A 45 kg battery tray slides out through the tail of a vehicle, and it needs a guide along each side so that it can't catch on the doorway. Take the floor's top as z = 0, the centreline as x = 0 and the rear face of the bulkhead as y = 0.

The tray is 268 mm wide with upright walls 40 mm high; its lower corners are rounded to 4 mm. The doorway's edges are at x = ±135.5, and the front face of its frame is at y = 528. Another frame, at y = 394, is open to x = ±147 up to z = 46. From each tray wall an M6 stop screw sticks out 10 mm, with its axis at z = 31, and must travel the whole way.

Expect 100 N sideways from a crooked pull. Dry; 600 a year.

The guide only has to steer, since the floor carries the weight. A strip of 2 mm DC01 on edge is enough: laser cut, welded along the floor and powder coated with it.

Its inner face stands at x = 135.5, flush with the doorway, so the tray meets no step there. That leaves 1.5 mm of play each side. The strip runs the full 528 mm from bulkhead to door frame, and at 2 mm thick it passes easily through the frame at y = 394.

Height is set from both ends. It must reach well above the tray's 4 mm corner radius to bear on flat wall, and must stay under the stop screw, whose lower side is at z = 28. At 24 mm it does both, with 4 mm to spare under the screw.

The part in CadQuery (millimetres):

```python
"""Tray guide, drawn for the +x side. Here x = 0 is its inner face, y = 946 the bulkhead's rear face and z = 0 the floor's top."""

import cadquery as cq

WALL = 4
THIN = 2
TAIL_Y = 1478
BULKHEAD_YS, TAIL_FRAME_YS = (538, 942), (1340, TAIL_Y - WALL)
GUIDE_H, GUIDE_YS = 24, (BULKHEAD_YS[1] + WALL, TAIL_FRAME_YS[1])  # the rails beside the tray, flush with the doorway

guide = (
    cq.Workplane("XY")
    .box(THIN, GUIDE_YS[1] - GUIDE_YS[0], GUIDE_H, centered=False)
    .translate((0, GUIDE_YS[0], 0))
)

result = guide
```
